We need the plate that ties one leg of a robot pedestal to a concrete floor. Take the leg's axis as datum. The leg is a square steel tube, 160 mm outside with a 6 mm wall, and stands upright on the plate. Two 10 mm thick gussets brace it on adjacent sides, and their toes reach 160 mm from the axis. Four M20 floor anchors hold the plate; a socket must get onto each nut beside the tube. When the arm stops hard over one corner, the opposite leg pulls up with about 20 kN. The hall is dusty and sometimes hosed down. Fitters kneel beside these plates, so no sharp rims. Each pedestal has four: 2,000 a year.

The plate has to spread 20 kN of uplift over four anchors and carry tube and gussets. It is laser-cut from 12 mm S235, which welds readily to the leg, and is painted after welding.

At 340 mm square it reaches 10 mm past the gussets' toes. The anchors sit 130 mm from the axis both ways, so each centre is 50 mm outside the tube's face, which leaves room for a socket. Two anchors then bend the plate at that face with 10 kN × 50 mm = 500 N m. Over 340 × 12²/6 = 8,160 mm³ that is 61 MPa, about a quarter of yield.

The 24 mm holes give an M20 anchor 2 mm of play all round for drilling errors in concrete. A fifth hole of the same size lies in the middle. Corners have a 10 mm radius, and both rims a 0.3 mm chamfer for hands and knees.

The model, in CadQuery:

```python
"""Pedestal foot."""

import cadquery as cq

EDGE_BREAK = 0.3
FOOT = 340
FOOT_THICK = 12

ANCHORS = [(x, y) for x in (-(FOOT / 2 - 40), FOOT / 2 - 40) for y in (-(FOOT / 2 - 40), FOOT / 2 - 40)]
FOOT_HOLES, FOOT_HOLE = ANCHORS + [(0, 0)], 24

foot = (
    cq.Workplane("XY")
    .box(FOOT, FOOT, FOOT_THICK, centered=(True, True, False))
    .edges("|Z")
    .fillet(10)
    .faces("|Z")
    .edges()
    .chamfer(EDGE_BREAK)
    .faces(">Z")
    .workplane(origin=(0, 0, 0))
    .pushPoints(FOOT_HOLES)
    .hole(FOOT_HOLE)
)

result = foot
```
